A battery of 60 N stands on this floor in a drone's battery bay. The pack is 206 mm across the bay and 91 mm fore and aft, and slides in from the rear. Take the middle of the bay as datum, with x aft.

The side walls' inner faces are 223 mm apart. Each has a flange along its foot, on which the floor rests, with 3.4 mm holes at x = −32 and 40, 103 mm from the midline. The front sheet's inner face is at x = −56.5. The flanges end at x = 58, and the rear is open. Nuts can be reached only from underneath, and nothing may stand up in the pack's way.

Two straps, 25 mm wide and 1.5 mm thick, go under the floor and round the pack, 56 mm to either side of the midline. The bay is hosed out with the rest. 1,500 a year.

Laser-cut sheet with one bend is enough: 5052-H32, 1.5 mm thick, anodised.

The flat is 218 mm wide, which leaves 2.5 mm at each wall. The rear edge is the one the pack slides over, so it is bent downward behind the flanges' ends. That gives a smooth round edge and a stiffening lip.

Four studs pressed into 3 mm holes pass through the flanges, leaving the top flat and the nuts below. The strap slots are 4 mm wide, at x = ±47, so the straps rise close along the pack's faces.

Nine slots of 44 × 14 mm drain water and save about 20 g. At the middle row 72 mm of sheet remains. Spread over the 206 mm span, 60 N gives 1.55 N m, or 57 MPa, even without counting the lip.

The part in OpenSCAD (millimetres):

```openscad
// Bay floor.

$fn = 96;

BEND_R = 2;
STUD_HOLE = 3;
THIN_T = 1.5;
PACK_W = 91;
STRAP_W = 25;
STRAP_Y = 56;
STRAP_SLOT = 4;
BAY_L = 116;
BAY_Y = 113;
BAY_SCREW_Y = 103;
BAY_FLOOR_SCREWS = [-32, 40];
BAY_LIP = 8;

BAY_BEND = BEND_R + THIN_T;
FLOOR_SCREWS = [for (side = [-1, 1], x = BAY_FLOOR_SCREWS) [x, side * BAY_SCREW_Y]];

eps = 0.01;

function arc(centre, radius, from, to, steps = 24) =
    [for (i = [0:steps])
        let (a = from + (to - from) * i / steps)
        centre + radius * [cos(a), sin(a)]];

// A slot along y, its round ends' centres a given distance apart.
module slot(centres, width) {
    hull()
        for (side = [-1, 1])
            translate([0, side * centres / 2])
                circle(d = width);
}

// The sheet's section in x and z, with the lip folded down at x1.
module section(x0, x1) {
    centre = [x1, -BEND_R];
    polygon(concat(
        [[x0, 0], [x0, THIN_T]],
        arc(centre, BAY_BEND, 90, 0),
        [[x1 + BAY_BEND, -BEND_R - BAY_LIP], [x1 + BEND_R, -BEND_R - BAY_LIP]],
        arc(centre, BEND_R, 0, 90)
    ));
}

// Its lip is folded down, out of the pack's way.
module bay_floor() {
    half = BAY_Y - BAY_BEND - 0.5;
    x0 = 2 - BAY_L / 2;
    x1 = BAY_L / 2;

    difference() {
        rotate([90, 0, 0])
            linear_extrude(2 * half, center = true)
                section(x0, x1);

        translate([0, 0, -eps])
            linear_extrude(THIN_T + 2 * eps) {
                for (x = [-32, 0, 32], y = [-STRAP_Y, 0, STRAP_Y])
                    translate([x, y])
                        slot(44 - 14, 14);

                for (i = [-1, 1], j = [-1, 1])
                    translate([i * (PACK_W + STRAP_SLOT - 1) / 2, j * STRAP_Y])
                        slot(STRAP_W, STRAP_SLOT);

                for (p = FLOOR_SCREWS)
                    translate(p)
                        circle(d = STUD_HOLE);
            }
    }
}

bay_floor();
```
